- Job: the upright wall of a cable trough in a robot's base. It keeps a rolling energy chain away from the moving parts of a rotation stop. 800 a year.
- Datum: the robot's vertical axis, and the floor as height 0. Angles run anticlockwise, seen from above, from the robot's front.
- Outside the wall the chain lies between radii 271 and 343.
- Inside it the stop's parts sweep out to radius 249, at heights of 336 to 378.
- Below them, also inside the wall, the base's cast pedestal is a cone: radius 262 at height 155, and 210 at 250.
- Two 3 mm steel plates carry the chain. The floor plate is fixed to the base and holds this wall, which holds the shelf. Their inner edges are at radius 267. The floor plate lies at 155 to 158, from -102° to 134°; the shelf lies at 391 to 394, from 125° to 250°.
- The column turns above; over the wall its lowest parts are at height 405.
- A fitter must reach in from outside to renew buffers 28 mm thick and 70 long, at heights of 337 to 365. The chain's bend never comes between 222° and 252°.
- Load: the chain's weight and rubbing. Dry, dusty shop air.

The wall has to fit a gap of 22 mm between the stop's parts and the chain, and both plates must join it. I make it a plain ring of 2 mm S235 sheet, cut flat by laser, rolled, and welded to the plates' inner edges. Its outside is therefore at radius 267, which leaves 4 mm to the chain. Its inside, at 265, clears the stop by 16 mm, but the pedestal, at the wall's foot, by only 3 mm.

It runs from 155 to 394, flush with the floor plate's underside and the shelf's top, so the column passes 11 mm above it.

The window for the buffers is cut from 222° to 252°, where the bend never comes. It is about 139 mm long and 100 high, from 250 to 350, so a hand and a 70 mm buffer pass through. The upper 15 mm of the buffers stand behind the wall over the window, so the fitter grips a buffer from below, unscrews it, and lowers it by a little over 15 mm before it comes out. The ring stays whole above and below it. Zinc plating follows welding, so that the seams are covered too.

The model, in FreeCAD:

```python
"""Trough wall."""

import FreeCAD as App
import Part
from FreeCAD import Vector

TROUGH_R = 265
TROUGH_Z = (155, 394)
TROUGH_WALL = 2
TROUGH_WINDOW = ((222, 252), (250, 350))  # angles and heights of the way to the stop's buffers, where the chain's bend never comes

(start, end), heights = TROUGH_WINDOW
axis = Vector(0, 0, 1)

base = Vector(0, 0, TROUGH_Z[0])
height = TROUGH_Z[1] - TROUGH_Z[0]
wall = Part.makeCylinder(TROUGH_R + TROUGH_WALL, height, base).cut(Part.makeCylinder(TROUGH_R, height, base))

window = Part.makeCylinder(TROUGH_R + TROUGH_WALL + 1, heights[1] - heights[0], Vector(0, 0, heights[0]), axis, end - start)
wall = wall.cut(window.rotated(Vector(0, 0, 0), axis, start))

result = wall
Part.show(result)
```
